- The hollow output of a welding robot's wrist: it joins the last gear to the torch.
- Datum: the gear's face under the bearing, outward positive.
- Bearing: 60 mm bore, 0 to 8 mm; its inner ring is clamped to the gear.
- Gear: fills the bearing's bore up to 2 mm. Its 46 mm nose, with an O-ring, reaches 7 mm.
- On a 52 mm circle, six even places: five M3 screws from the gear, and a way from outside for a 3 mm assembly pin, later closed against grease.
- A cable liner has a 46 mm collar from 7.1 to 9.5 mm, then is 43.7 mm across.
- A lip seal runs on 65 mm, from 14 to 20 mm.
- Torch face at 32 mm: 44 mm bore, 62 h7 spigot 6 mm long, eight M4 and one 4 mm pin on a 56 mm circle.
- Zero mark: a groove 2 mm wide at 26 mm, 112.5 degrees clockwise from the torch pin, seen from the torch. At zero it lines up with a groove in the wrist cap's face, at 20 mm.
- Peak loads: 12 N m twist, 34 N m tilt. 400 a year.

The torch face leaves little metal: M4 threads on a 56 mm circle come within 1 mm of the 62 mm spigot. That calls for a tough steel, so the ring is turned from 42CrMo4 and blackened.

Outside, it steps from 60 mm in the bearing to 65 mm for the seal, then to the spigot. The 65 mm shoulder rests on the bearing's inner ring. The lower end stops 0.3 mm short of the gear, so the five M3 screws clamp the ring and nothing else.

The bore is 46.3 mm at the bottom, with a lead-in for the O-ring on the gear's nose. It narrows to 44 mm just above the liner's collar, which is trapped there without screws.

The sixth place on the 52 mm circle is drilled 3.3 mm right through for the assembly pin. Its outer end is threaded M4 for a plug. A zero mark is cut beside the spigot.

The lip seal is pushed on over the spigot, and there the 65 mm edge, with its 0.3 mm chamfer, and the zero mark that cuts through it could cut the lip. A taper turned on the edge would not save it, as the mark would cut through that too. So the seal goes on over a thin fitting sleeve, its nose tapered to 63 mm. The sleeve covers edge and mark down to 23 mm, 1 mm below the mark's floor. From there the lip slides on to the smooth 65 mm, and the sleeve is drawn off over the spigot. Whoever changes the seal later needs the sleeve too.

The part in build123d (millimetres):

```python
"""Tool flange. z runs outward from the wrist's centre; the brief's datum, the gear's face under the bearing, lies at z = 68."""

import math
from build123d import *

FLANGE_FACE = 100
DOWN = (0, 0, -1)
AHEAD = (1, 0, 0)
LEFT = (0, 1, 0)
LEAD_IN = 0.5
PITCH = {3: 0.5, 4: 0.7, 5: 0.8, 6: 1, 8: 1.25, 10: 1.5, 12: 1.75, 14: 1, 20: 1.5, 25: 1, 32: 1.5}
TIGHT = 0.02  # comes off the torch spigot, which brings it inside h7
MARK_LENGTH, MARK_WIDTH, MARK_DEEP = 14, 2, 2  # each axis is set to zero by a pair of marks that a blade lines up


def place(point, way):
    """A place at the point, with its z along the way."""
    return Plane(origin=point, x_dir=LEFT if way[0] else AHEAD, z_dir=way).location


def polar(radius, angle):
    return radius * math.cos(math.radians(angle)), radius * math.sin(math.radians(angle))


def ring(centre, circle, count, start=0):
    """Places spaced evenly on a bolt circle."""
    return [centre * Pos(*polar(circle / 2, start + 360 * k / count)) for k in range(count)]


def lifted(places, height):
    return [p * Pos(0, 0, height) for p in places]


BELOW = (Align.CENTER, Align.CENTER, Align.MAX)


def drilled(places, d, depth):
    with Locations(*places):
        Cylinder(d / 2, depth, align=BELOW, mode=Mode.SUBTRACT)


def tapped(places, d, depth):
    """Blind threads, with the tap drill's hole running on below them."""
    drilled(places, d, depth)
    drilled(places, d - PITCH[d], depth + 2 * PITCH[d])


def marked(*places):
    """Zero marks: grooves along the x of the places."""
    for at in places:
        with BuildSketch(Plane(at * Pos(0, 0, -MARK_DEEP))) as groove:
            SlotOverall(MARK_LENGTH, MARK_WIDTH)
        extrude(groove.sketch, MARK_DEEP + 1, mode=Mode.SUBTRACT)


def turned(outside, bore=(), start=0.0, edge=0.4):
    """Half section for a revolve about z. Steps are (diameter, end) or, for a taper, (first diameter, last diameter, end); outer corners are broken by edge."""

    def run(steps):
        points, z = [], start
        for *d, end in steps:
            points += [(d[0] / 2, z), (d[-1] / 2, end)]
            z = end
        return points

    loop = run(outside) + run(bore or [(0, outside[-1][-1])])[::-1]
    loop = [Vector(*p) for p, q in zip(loop, loop[1:] + loop[:1]) if math.dist(p, q) > 1e-6]
    points = []
    for before, here, after in zip(loop[-1:] + loop[:-1], loop, loop[1:] + loop[:1]):
        come, go = here - before, after - here
        square = come.normalized().cross(go.normalized()).Z > 0.95 and here.X > 0
        size = min(edge, 0.45 * come.length, 0.45 * go.length)
        points += [here - come.normalized() * size, here + go.normalized() * size] if square and edge else [here]
    return Plane.XZ * Face(Wire.make_polygon(points))


FLANGE_BEARING = (60, 76, 8)
FLANGE_SEAL = (65, 75, 6)
GEAR_Z = (56, 68)
GEAR_SPLIT = 60
WIND_ANGLE = 60
FLANGE_BORE, FLANGE_SPIGOT, FLANGE_CIRCLE, FLANGE_PIN, GEAR_CIRCLE = 44, (62, 6), 56, 4, 52  # hollow-wrist torch flange: eight M4, one 4 H7 pin
NOSE_D = 46
NOSE_END = GEAR_Z[1] + 7
LINER_COLLAR = NOSE_D, NOSE_END + 0.1, NOSE_END + 2.5  # trapped between flange gear and tool flange
FLANGE_MARK = Rot(0, 0, -90) * Pos((FLANGE_SPIGOT[0] + MARK_LENGTH) / 2 + 0.2, 0, FLANGE_FACE - FLANGE_SPIGOT[1])
GEAR_SCREWS = ring(place((0, 0, GEAR_SPLIT), DOWN), GEAR_CIRCLE, 6, -WIND_ANGLE)[1:]
WIND_PLUG = Pos(*polar(GEAR_CIRCLE / 2, WIND_ANGLE), FLANGE_FACE)
FLANGE_SCREWS = ring(Pos(0, 0, FLANGE_FACE), FLANGE_CIRCLE, 8)
FLANGE_PIN_AT = Pos(*polar(FLANGE_CIRCLE / 2, 22.5), FLANGE_FACE)

start, seat = GEAR_Z[1] + 2.3, NOSE_D + 0.3
bore = [(seat + 2 * LEAD_IN, seat, start + 1), (seat, LINER_COLLAR[2] + 0.1), (FLANGE_BORE, FLANGE_FACE)]
with BuildPart() as flange:
    revolve(turned([(FLANGE_BEARING[0], GEAR_Z[1] + FLANGE_BEARING[2]), (FLANGE_SEAL[0], FLANGE_FACE - FLANGE_SPIGOT[1]),
                    (FLANGE_SPIGOT[0] - TIGHT, FLANGE_FACE)], bore, start, 0.3), Axis.Z)
    tapped(lifted(GEAR_SCREWS, GEAR_SPLIT - start), 3, 7)
    drilled([WIND_PLUG], 4, 7)
    drilled([WIND_PLUG], 4 - PITCH[4], FLANGE_FACE - start)
    tapped(FLANGE_SCREWS, 4, 9)
    drilled([FLANGE_PIN_AT], FLANGE_PIN, 8)
    marked(FLANGE_MARK)  # cuts through the 65 edge, so the lip seal goes on over a fitting sleeve

result = flange.part
```
